- Front wall of a hull's electronics bay, and of the leg above it that carries a straddling robot's arch.
- y from the robot's middle, z from the ground.
- Below: floor at z 620, between walls at y 321 and 696.
- Above: leg sheets lean inward by 0.28 per mm of height. The inner one passes y 315 at z 1,230, the outer one y 505 at z 1,200. The top plate lies at z 1,868, from y 76 to 405, with a 2 mm side sheet under its outer edge.
- A sloping shoulder sheet leans over the outer corner, from about z 939 to 1,202.
- Load: steering twists the arch by 11 kN m. The leg's rear wall is 360 behind.
- Inverter centred at (550, 806): its heat sink and 140 mm fan pass forward, and its flange is 184 wide and 242 high.
- Two cables each at (670, 900) and (371, 1,010), and a 20 mm vent at (670, 720).
- Two spare M8 mounting points at (338, 1,594) and (372, 1,489). Behind each, a tapped boss 24 across and 8 thick is welded on; until it is used, an M8 bolt set in thread locker closes it against the rain.
- Ahead of it is open to rain. 80 a year.

This wall is both a weather bulkhead and half of the arch's leg, so it runs in one piece from floor to top plate, 1,248 mm high. A joint at deck height would sit in the load path.

The twist arrives as 11 / 0.36 = 31 kN along the wall. In the narrow part of the leg it is 182 mm wide, or 173 beside a mounting hole. At 4 mm thick that gives 31,000 / 692 = 45 MPa, before the side sheets help. S355, laser-cut, welds to all its neighbours.

The inverter's opening is 144 × 202, which lets fan and fins through from inside. Six M4 threads round it pull the flange tight. Cable ways are 40 mm, for sealing grommets.

The outer corner is cropped to follow the shoulder sheet, and the top widens both ways to meet the top plate. Two 9 mm holes serve the spare mountings.

The part in FreeCAD (millimetres):

```python
"""Leg front. It shuts the electronics off from the open nose; its corner is cropped where the shoulder's front facet leans over it."""

import FreeCAD as App
import Part
from FreeCAD import Vector

INNER_Y, OUTER_Y, INNER_T, WALL_T = 315, 700, 6, 4
HULL_IN, HULL_OUT = INNER_Y + INNER_T, OUTER_Y - WALL_T
BOTTOM_Z = 615
FLOOR_T = 5
DECK_Z = 935
FLOOR_Z = BOTTOM_Z + FLOOR_T
LEG_FRONT = -680
CREASE_X = -766
NOSE_SWEEP = 0.65
SHOULDER_Y, SHOULDER_Z, SHOULDER_RISE = 607, 1178, 0.75
GRILLE_AT = (550, 828)
LEG_LEAN, KNEE_Z, LEG_OUT, LEG_TOP = 0.28, 1230, (505, 1200), 1868
CAP_Z = 1638
CAP_IN = 76
CAP_OUT = 405
STATION_BOLTS = [(338, 1594), (372, 1489)]
INVERTER_AT = (GRILLE_AT[0], 806)
INVERTER_WAY = (202, 144)
INVERTER_SCREWS = [(106 * k, 83 * s) for k in (-1, 0, 1) for s in (-1, 1)]
WAY_D = 40
NOSE_WAY = (670, 900)
RAM_WAY = (371, 1010)
SMALL_WAY_D = 20
BREATHER_WAY = (670, 720)
CLEAR = {3: 3.4, 4: 4.5, 5: 5.5, 6: 6.6, 8: 9, 10: 11, 12: 13.5, 16: 17.5, 20: 22}  # clearance holes; a hole at a thread's own size is tapped


def holes(points, d):
    """Cutters for round holes through the wall."""
    return [Part.makeCylinder(d / 2, 2 * WALL_T, Vector(-WALL_T, y, z), Vector(1, 0, 0)) for y, z in points]


def outline(points):
    """A polygon face on the wall's low x side."""
    corners = [Vector(-WALL_T / 2, y, z) for y, z in points]
    return Part.Face(Part.makePolygon(corners + corners[:1]))


def shoulder_x(y, z):
    return CREASE_X + NOSE_SWEEP * (y - OUTER_Y) + SHOULDER_RISE * (z - DECK_Z)


def leg_in(z):
    return INNER_Y - LEG_LEAN * (z - KNEE_Z)


def leg_out(z):
    return LEG_OUT[0] - LEG_LEAN * (z - LEG_OUT[1])


def leg_edge():
    """The outline that both cross walls of the leg share, from the outer flare over the top to the floor."""
    return [(leg_out(1700), 1700), (CAP_OUT - 2, 1820), (CAP_OUT - 2, LEG_TOP), (CAP_IN, LEG_TOP), (leg_in(CAP_Z), CAP_Z), (INNER_Y, KNEE_Z), (HULL_IN, KNEE_Z), (HULL_IN, FLOOR_Z), (HULL_OUT, FLOOR_Z)]


UNDER_SHOULDER = [(HULL_OUT, DECK_Z + 3.7), (SHOULDER_Y - 2.8, SHOULDER_Z - 2.8), (leg_out(1202), 1202)]


def under_facet(a, b):
    along = (LEG_FRONT - 5 - shoulder_x(*a)) / (shoulder_x(*b) - shoulder_x(*a))
    return tuple(p + along * (q - p) for p, q in zip(a, b))


foot, corner, crown = UNDER_SHOULDER
wall = outline(leg_edge() + [foot, under_facet(foot, corner), under_facet(corner, crown), crown]).extrude(Vector(WALL_T, 0, 0))

way_z, way_y = INVERTER_WAY
inverter_way = Part.makeBox(2 * WALL_T, way_y, way_z, Vector(-WALL_T, INVERTER_AT[0] - way_y / 2, INVERTER_AT[1] - way_z / 2))
inverter_way = inverter_way.makeFillet(2, [e for e in inverter_way.Edges if abs(e.Length - 2 * WALL_T) < 0.001])

cutters = holes([NOSE_WAY, RAM_WAY], WAY_D)
cutters += holes([BREATHER_WAY], SMALL_WAY_D)
cutters.append(inverter_way)
cutters += holes([(INVERTER_AT[0] + y, INVERTER_AT[1] + z) for z, y in INVERTER_SCREWS], 4)
cutters += holes(STATION_BOLTS, CLEAR[8])

result = wall.cut(cutters)
Part.show(result)
```
